A diesel tank is an open trough of 5 mm steel, 1740 mm wide and 545 mm deep inside, with 5 mm radii along its lower corners and a flat lid on top. This part closes one end of it, fuel-tight, and nothing passes through it. If the tank is overfilled, fuel of 840 kg/m³ stands 650 mm above the trough's floor; we need 800 a year.

The plate has to hold fuel without bulging much. At the floor the pressure is 0.65 × 840 × 9.81 = 5.4 kPa. I take that over the whole height and let the plate span its 545 mm between floor and lid. In 5 mm that gives 48 MPa and a bulge of about 3 mm. A 3 mm plate would bulge 13 mm, so I stay with 5 mm, which also matches the trough for welding.

S235 welds easily and a laser cuts the outline in one pass. The plate is flat, 1740 × 545, with its two lower corners rounded to 5 mm to follow the trough's bends. The upper corners stay square to meet the lid. It needs no fold, because it can be set a little inside the trough's end, where the overhang gives a ledge for the weld.

The model, in CadQuery:

```python
"""Inner tank end. It stands on the trough's floor, which lies at z = 130."""

import cadquery as cq

BEND = {2: 2, 3: 3, 4: 4, 5: 5, 6: 8, 12: 20}  # thickness: inside radius
TANK_T = 5
FLOOR_Z = 100
DECK_Z = 710
SPACER = 25
INNER_HALF = 875
INNER_Z = (FLOOR_Z + SPACER, DECK_Z - TANK_T - SPACER)

low, high = INNER_Z[0] + TANK_T, INNER_Z[1] - TANK_T
end = (
    cq.Workplane("XY", origin=(0, 0, low))
    .box(TANK_T, 2 * (INNER_HALF - TANK_T), high - low, centered=(True, True, False))
    .faces("<Z")
    .edges("|X")
    .fillet(BEND[TANK_T])
)

result = end
```
